- Job: closes the outer face of a round hub between the upper and lower runs of a robot's track, and keeps mud out of the screw recesses there.
- The hub's face is 130 mm across. Two bars lie flush in it, each with two 14 mm recesses at 22 and 48 mm from the centre.
- The hub offers two M6 threads, 12 mm deep, 42 mm above and below its centre.
- The road wheels stand 10 mm further out than the hub's face. They must touch a wall first, so nothing here may stand out that far.
- No working load, only scrapes and thrown stones.
- 120 a year, for two in each robot.

A flat disc does this job. It is laser-cut from aluminium 6061-T6, countersunk, tumbled and anodised.

Its diameter is the hub's own 130 mm, so it covers all four recesses, which end 55 mm from the centre, and leaves no ledge for mud.

The thickness is 6 mm. An M6 countersink takes about 3.4 mm of that, so 2.6 mm of straight hole stays under the head. The disc also stays 4 mm inside the wheels' outer plane. Countersunk heads lie flush, so a kerb or wall has nothing to catch. Two screws are enough, as the cap carries no load.

The part in CadQuery (millimetres):

```python
"""Hub cap."""

import cadquery as cq

CLEAR = {3: 3.4, 4: 4.5, 5: 5.5, 6: 6.6, 8: 9, 10: 11}  # ISO 273, medium

HUB_D = 130
HUB_CAP_T = 6
HUB_CAP_SCREWS = [(0, 84 / 2), (0, -84 / 2)]


def countersunk(body, places, size):
    """For ISO 10642 heads."""
    return body.pushPoints(places).cskHole(CLEAR[size], 2.24 * size, 90)


piece = cq.Workplane("XY").circle(HUB_D / 2).extrude(HUB_CAP_T)
piece = countersunk(piece.faces(">Z").workplane(origin=(0, 0, HUB_CAP_T)), HUB_CAP_SCREWS, 6)

result = piece
```
